A servo drive of 3.6 kg hangs from this housing, which also holds the output shaft's bearings. Quantity: 3,000 a year.

Take the joint with the ring gear as z = 0, positive towards the machine.
- Ring gear: 52 mm round, with a centring recess of 41 mm, 2.2 deep. Four M3 screws on a 47 mm circle at 0, 90, 180 and 270° reach 6 mm past the joint. A 2 mm dowel at 45° on that circle projects 4.
- Planet carrier: 35 mm across, turning, up to z = 4.5; its shaft is 16 mm behind the bearings.
- Bearings: two 6001 (28 × 8) at z = 10 to 18 and 34 to 42, with a loose spacer between their outer rings.
- Machine bracket: face at z = 44, 32 mm through hole for a pilot 3 high; four M5 screws on a 40 mm circle at 45°.

Loads: 4.3 N m, and 100 N sideways on the shaft at z = 60. Splashes reach the outside.

The shaft must run true to the machine's pilot. I therefore turn the pilot and the 28 mm bearing bore in one chucking, from the machine's end. That bore runs straight in to a shoulder at z = 10, and a circlip groove at z = 42 closes the bearings in.

The pilot is 31.992 mm across and leaves a 2 mm wall round the bore. Steel suits that wall and the threads on which the whole drive hangs, and it expands with the bearings. Free-cutting 11SMnPb30 keeps turning cheap; zinc plating protects the outside.

The M5 threads are 10 mm deep and leave 2.8 mm of metal to the circlip groove. Towards the ring gear, a 40.96 mm spigot, 2 mm long, does the centring. M3 threads 7 mm deep take the screws' 6 mm, and a 4.5 mm deep hole takes the dowel.

Inside, a 37 mm room gives the carrier 1 mm all round. A 24.5 mm opening passes the shaft and leaves the shoulder 4 mm thick.

The part in build123d (millimetres):

```python
"""Output housing."""

import math
from build123d import *

SLIP = 0.04  # off the spigot's diameter
K6 = 0.008  # off the machine pilot's diameter
LEAD = 0.5  # lead-in chamfer
EDGE = 0.3  # broken edge
PITCH = {2.5: 0.45, 3: 0.5, 4: 0.7, 5: 0.8, 6: 1, 12: 1, 14: 1}
DRILL_ANGLE = 118
DOWEL_D = 2
DOWEL_HOLE = 4.5
B6001 = (12, 28, 8, 17.1)
BORE_CLIP = {28: (1.2, 4.8, 2.9, 2, 29.4, 5.4, 1.3), 30: (1.2, 4.8, 3, 2, 31.4, 5.5, 1.3)}
PILOT_H = 3
GEARBOX_D = 52
ADAPTER_L = 31.5
RING_L = 15.5
OUTPUT_L = 44
RING_SPIGOT_D, RING_SPIGOT_H, GEAR_ROOM_D = 41, 2, 37
TIE_CIRCLE = 47
TIE_SINK = 8
TIE_L = 45
TIES = [(TIE_CIRCLE / 2 * i, TIE_CIRCLE / 2 * j) for i, j in ((1, 0), (0, 1), (-1, 0), (0, -1))]
RING_DOWEL = (TIE_CIRCLE / 2 * math.cos(math.radians(45)), TIE_CIRCLE / 2 * math.sin(math.radians(45)))
OUTPUT_PILOT_D, MOUNT_CIRCLE, MOUNT_DEPTH = 32, 40, 10  # standard face of a size 52 gearbox: pilot 32 x 3, four M5 on 40, shaft 12 h7
MOUNT = MOUNT_CIRCLE / 2 * math.sqrt(0.5)
MOUNTS = [(i * MOUNT, j * MOUNT) for i in (-1, 1) for j in (-1, 1)]
OUTPUT_AT = ADAPTER_L + RING_L
OUTPUT_SEAT = 10
SPACER_L = 16
OUTPUT_BEARINGS_AT = (OUTPUT_AT + OUTPUT_SEAT, OUTPUT_AT + OUTPUT_SEAT + B6001[2] + SPACER_L)
CLIPS_AT = OUTPUT_BEARINGS_AT[1] + B6001[2]


def tan(degrees):
    return math.tan(math.radians(degrees))


def chamfered(contour):
    """The contour as plain (diameter, z) points, its chamfers worked out."""
    points = []
    for k, (d, z, *size) in enumerate(contour):
        if not size:
            points.append((d, z))
            continue
        for other in (contour[k - 1], contour[(k + 1) % len(contour)]):
            share = size[0] / math.hypot((other[0] - d) / 2, other[1] - z)
            points.append((d + (other[0] - d) * share, z + (other[1] - z) * share))
    return points


def half_section(contour):
    return Face(Wire.make_polygon([(d / 2, 0, z) for d, z in chamfered(contour)]))


def ring_section(inner, outer, start, width):
    return half_section([(inner, start), (outer, start), (outer, start + width), (inner, start + width)])


def tap_depths(size, thread):
    """How deep the tap and its drill go for that length of thread."""
    return thread, thread + 2 * PITCH[size]


def blind_hole(d, depth, tapped=False):
    """The solid to subtract for a drilled hole with its point; a tapped one has its tap drill under the thread."""
    core, floor = (round(d - PITCH[d], 2), tap_depths(d, depth)[1]) if tapped else (d, depth + 1)
    core = core if tapped else round(d - 0.2, 1)
    point = core / 2 / tan(DRILL_ANGLE / 2)
    with BuildPart(mode=Mode.PRIVATE) as tool:
        revolve(half_section([(0, 0), (d, 0), (d, -depth), (core, -depth), (core, -floor), (0, -floor - point)]), Axis.Z)
    return tool.part


def facing(origin, way):
    """A place whose z points out of the face that is drilled."""
    return Plane(origin, z_dir=way).location


OUTPUT_END = OUTPUT_L + PILOT_H
OUTPUT_OUTSIDE = [(GEAR_ROOM_D, -RING_SPIGOT_H), (RING_SPIGOT_D - SLIP, -RING_SPIGOT_H, EDGE), (RING_SPIGOT_D - SLIP, 0), (GEARBOX_D, 0, EDGE), (GEARBOX_D, OUTPUT_L, LEAD), (OUTPUT_PILOT_D - K6, OUTPUT_L), (OUTPUT_PILOT_D - K6, OUTPUT_END, EDGE)]
OUTPUT_INSIDE = [(B6001[1], OUTPUT_END, LEAD), (B6001[1], OUTPUT_SEAT), (24.5, OUTPUT_SEAT), (24.5, OUTPUT_SEAT - 4), (GEAR_ROOM_D, OUTPUT_SEAT - 4)]
TIE_THREAD = TIE_SINK + TIE_L - OUTPUT_AT + 1

clip = BORE_CLIP[B6001[1]]
with BuildPart() as housing:
    revolve(half_section(OUTPUT_OUTSIDE + OUTPUT_INSIDE), Axis.Z)
    revolve(ring_section(B6001[1], clip[4], CLIPS_AT - OUTPUT_AT, clip[6]), Axis.Z, mode=Mode.SUBTRACT)
    with Locations(*[(x, y, OUTPUT_L) for x, y in MOUNTS]):
        add(blind_hole(5, MOUNT_DEPTH, tapped=True), mode=Mode.SUBTRACT)
    with Locations(*[facing((x, y, 0), (0, 0, -1)) for x, y in TIES]):
        add(blind_hole(3, TIE_THREAD, tapped=True), mode=Mode.SUBTRACT)
    with Locations(facing((*RING_DOWEL, 0), (0, 0, -1))):
        add(blind_hole(DOWEL_D, DOWEL_HOLE), mode=Mode.SUBTRACT)

result = housing.part
```
